- Covers three signal lamps and an infrared receiver in the face of a window cleaning robot, and hides them when they are dark.
- Lies flush in a pocket of 36.2 × 19.2 mm, corners R4.1, 1.2 mm deep. The pocket's floor is flat.
- From the pocket's middle, along its length: receiver hole, 8 mm, at −11.5; lamp holes, 4 mm, at −3, 5 and 13.
- Must pass blue, red and green light, and the remote control's infrared.
- Meets splashes, sunlight, wiping and the odd knock.
- 60,000 a year.

The window must look black from outside yet let lamps and infrared through. Smoked polycarbonate does both, and it survives knocks that would crack acrylic. Moulding it in a polished cavity gives a clear face without later work.

The plate is 36 × 19 mm with R4 corners, which leaves 0.1 mm all round in the pocket. At 1.2 mm thick it lies flush. Its edges lean 2° toward the face, so it leaves the mould easily and the gap at the surface grows by only 0.04 mm a side.

Both faces stay flat. There are no ribs or clips, which would show through or stand in front of a lamp. The area round the four holes is left for adhesive.

The model, in FreeCAD:

```python
"""Indicator window."""

import math

import FreeCAD as App
import Part
from FreeCAD import Vector

DRAFT = 2
WINDOW_W = 36
WINDOW_H = 19
WINDOW_R = 4
WINDOW_T = 1.2


def rounded(width, length, radius, z):
    x, y = width / 2, length / 2
    cx, cy = x - radius, y - radius
    d = radius * math.sqrt(0.5)
    return Part.Wire([
        Part.LineSegment(Vector(-cx, -y, z), Vector(cx, -y, z)).toShape(),
        Part.Arc(Vector(cx, -y, z), Vector(cx + d, -cy - d, z), Vector(x, -cy, z)).toShape(),
        Part.LineSegment(Vector(x, -cy, z), Vector(x, cy, z)).toShape(),
        Part.Arc(Vector(x, cy, z), Vector(cx + d, cy + d, z), Vector(cx, y, z)).toShape(),
        Part.LineSegment(Vector(cx, y, z), Vector(-cx, y, z)).toShape(),
        Part.Arc(Vector(-cx, y, z), Vector(-cx - d, cy + d, z), Vector(-x, cy, z)).toShape(),
        Part.LineSegment(Vector(-x, cy, z), Vector(-x, -cy, z)).toShape(),
        Part.Arc(Vector(-x, -cy, z), Vector(-cx - d, -cy - d, z), Vector(-cx, -y, z)).toShape(),
    ])


def make_indicator_window():
    inset = WINDOW_T * math.tan(math.radians(DRAFT))
    bottom = rounded(WINDOW_W, WINDOW_H, WINDOW_R, 0)
    top = rounded(WINDOW_W - 2 * inset, WINDOW_H - 2 * inset, WINDOW_R - inset, WINDOW_T)
    return Part.makeLoft([bottom, top], True, True)


result = make_indicator_window()
Part.show(result)
```
